Please design the arm that carries one motor of a racing quadcopter. It is the part that crashes hit, so it is also sold as a spare: 1,200 a year for new machines.

Take the centre of the root screws as datum, x towards the motor. Two flat plates clamp the root from above and below, with four M3 screws 12.5 mm apart in x and 11 mm across. The plates end at about x = 11; their spacers will follow your thickness.

The motor axis is at x = 75. Its base is 27 mm across, with M3 threads on two crossed diameters, 16 and 19 mm, at 45° to the arm. The 6 mm long screws come from below and may enter the base by 3.3 mm at most. The shaft and its 6 mm clip stand 2.2 mm below the base. Three 1.8 mm wires run along the top.

The motor lifts with 10 N. After a crash the arm should bend, not splinter.

A flat arm needs no tooling, and 7075-T6 bends before it breaks. It is drilled and routed from 3 mm sheet. That thickness leaves 3 mm of each motor screw in the base, and hides the shaft end and clip inside an 8 mm hole.

Bending is greatest at the root, so the arm tapers from about 24 mm there to 14 mm at the neck. Across the outer root holes the stress is 6 × 10 × 68.8 / (15.6 × 3²) = 29 MPa, even if the plates give no help. Yield comes at about 170 N.

Beyond the neck the arm widens to about 36 mm to carry the motor's base. Four short radial slots accept both the 16 and 19 mm spacings, so the motor can be turned by a quarter. The wires lie on the flat top, under a cable tie. Five small holes lie along the middle.

The model, in CadQuery:

```python
"""Arm."""

import cadquery as cq

ARM_REACH = 75
CORNERS = {"front left": (1, 1), "front right": (1, -1), "rear right": (-1, -1), "rear left": (-1, 1)}
M3_CLEAR = 3.2
ARM_T = 3
ROOT_ALONG, ROOT_ACROSS = 12.5, 11
ARM_HALF = [(-15.5, 0, 4), (-7, 12, 5), (58, 7, 4), (64, 13, 4), (83, 18.5, 5), (92, 8, 5)]
ARM_PAIR_XS, ARM_PAIR_GAP, ARM_PAIR_D, ARM_SINGLE_X = (18, 37.5), 6.6, 2, 28.5
ARM_CLIP_HOLE = 8
MOUNT_SHORT, MOUNT_LONG = 16, 19  # the standard 16 x 19 M3 cross
ROOT_HOLES = [(a * ROOT_ALONG / 2, b * ROOT_ACROSS / 2) for a, b in CORNERS.values()]


def rounded_plate(corners, thickness):
    """A plate through corners (x, y, radius)."""
    plate = cq.Workplane("XY").polyline([c[:2] for c in corners]).close().extrude(thickness)
    for x, y, radius in corners:
        if radius:
            plate = plate.edges(cq.selectors.NearestToPointSelector((x, y, thickness / 2))).fillet(radius)
    return plate


def mirrored(half):
    """Corners on the +y side, then their images on the -y side."""
    return half + [(x, -y, r) for x, y, r in reversed(half) if y]


arm = (
    rounded_plate(mirrored(ARM_HALF), ARM_T)
    .pushPoints(ROOT_HOLES + [(ARM_SINGLE_X, 0)])
    .circle(M3_CLEAR / 2)
    .cutBlind(ARM_T)
    .pushPoints([(x, k * ARM_PAIR_GAP / 2) for x in ARM_PAIR_XS for k in (-1, 1)])
    .circle(ARM_PAIR_D / 2)
    .cutBlind(ARM_T)
    .pushPoints([(ARM_REACH, 0)])
    .circle(ARM_CLIP_HOLE / 2)
    .cutBlind(ARM_T)
)

mount_slots = (
    cq.Workplane("XY", origin=(ARM_REACH, 0, 0))
    .polarArray((MOUNT_SHORT + MOUNT_LONG) / 4, 45, 360, 4)
    .slot2D((MOUNT_LONG - MOUNT_SHORT) / 2 + M3_CLEAR, M3_CLEAR)
    .extrude(ARM_T)
)

result = arm.cut(mount_slots)
```
